Each of the two spray valves on a paint-marking trailer needs a carrier that slides by hand along a round 20 mm rail and then locks; twenty a year. The valve stands upright behind the rail and has two M4 threads, 6.5 mm deep, 30 mm above and below the rail's axis. A given clamp half closes round the rail from the front: 32 mm wide, 50 mm high, 20 mm thick, with M6 × 35 screws 17 mm above and below the axis, over washers 1.8 mm thick, and 1 mm left open between the halves. The spray tip hangs 105 mm below the axis, and a clod may push it with 50 N. Paint and rain reach everything.

The clod decides the grip: 50 N × 105 mm is 5.3 N m about the rail. With friction of 0.15 on both sides of a 20 mm bar that needs about 1,750 N, or 875 N a screw, well within M6.

The block is 32 × 74 × 20 mm, milled from 6061-T6 flat bar. Its height comes from the valve's screws. Their heads lie on the split face, 30 mm from the axis, and must pass the 50 mm high clamp half; they clear it by 1.5 mm. M4 × 25 screws then reach 5 mm into the valve.

The clamp holes are tapped M6 and take about 12 mm of thread, so one key from the front frees the carrier. The valve's holes are 4.5 mm clearance.

The part in build123d (millimetres):

```python
"""Carrier. The rail's axis lies along x through the origin; y is up, and z points back, toward the valve."""

from build123d import *

RIGHT = (1, 0, 0)
STANDING = (Align.CENTER, Align.CENTER, Align.MIN)
CLEAR = {3: 3.2, 4: 4.5, 5: 5.5, 6: 6.6, 8: 9, 12: 13}  # clearance holes
RAIL_D = 20
CLAMP_W = 32
CLAMP_T = 20
CLAMP_GAP = 1
CLAMP_SCREWS = 34
CLAMP_CHAMFER = 2
CARRIER_H, VALVE_SCREWS = 74, 60


def rod(start, direction, d, length, mode=Mode.ADD):
    """Adds a round bar, or cuts a bore, in the part that is being built."""
    add(Solid.make_cylinder(d / 2, length, Plane(start, z_dir=direction)), mode=mode)


def bore(start, direction, d, length):
    rod(start, direction, d, length, Mode.SUBTRACT)


height = CARRIER_H
holes = [(CLAMP_SCREWS / 2, 6), (VALVE_SCREWS / 2, CLEAR[4])]

with BuildPart() as block:
    with Locations((0, 0, CLAMP_GAP / 2)):
        Box(CLAMP_W, height, CLAMP_T, align=STANDING)
    chamfer(block.edges().filter_by(Axis.X).group_by(Axis.Z)[-1], CLAMP_CHAMFER)
    bore((-CLAMP_W, 0, 0), RIGHT, RAIL_D, 2 * CLAMP_W)
    for y, d in holes:
        with Locations((0, y), (0, -y)):
            Hole(d / 2)

result = block.part
```
